We need a threaded seat that holds a temperature probe in the wall of a round furnace casing. The casing is 8 mm mild steel, 725 mm in outside radius, with a 36.2 mm hole for your part, which is welded in square to the wall. Inside the casing lies soft fibre lining, so nothing may stand inward of radius 717.

The probe has a G1/2 thread 14 mm long, a 27 mm hexagon that seats on your outer face, and a stem 8 mm thick that reaches 300 mm inward from that face. Its tip should stand 20 to 35 mm off the retort, whose outside radius is 418. The load is only the probe's half kilogram and the spanner. The casing stays warm, not hot. We need 120 a year.

The probe's length sets this part. With the seat at radius 745, the tip stands at 445, which is 27 mm off the retort and in the middle of the range asked for. Starting flush with the casing's inner face at 717, the boss is therefore 28 mm long and stands 20 mm proud, which also brings the spanner clear of the wall.

It is turned from S235 bar, which welds to the casing without special wire. The diameter of 36 slips into the 36.2 hole and leaves 7.5 mm of wall round the G1/2 thread. The thread runs right through, so the 14 mm stud always engages fully and the stem passes freely.

A 1 mm chamfer on the outer edge leaves a flat face of 34 mm. The hexagon measures 31 mm across its corners, so it seats fully.

The part in FreeCAD (millimetres):

```python
"""Probe boss. z runs outward along its axis; z = 0 is its inner end, at radius 717 of the casing."""

import FreeCAD as App
import Part
from FreeCAD import Vector

SHELL_R = 725
SHELL_T = 8
SHELL_IN = SHELL_R - SHELL_T
PROBE_BOSS_D = 36
PROBE_BOSS_OUT = 745
G12 = 20.955


def ring(outer, inner, height):
    return Part.makeCylinder(outer, height).cut(Part.makeCylinder(inner, height))


height = PROBE_BOSS_OUT - SHELL_IN
boss = ring(PROBE_BOSS_D / 2, G12 / 2, height)
top_rim = [
    e
    for e in boss.Edges
    if isinstance(e.Curve, Part.Circle)
    and abs(e.Curve.Radius - PROBE_BOSS_D / 2) < 1e-6
    and abs(e.Curve.Center.z - height) < 1e-6
]
boss = boss.makeChamfer(1, top_rim)

result = boss
Part.show(result)
```
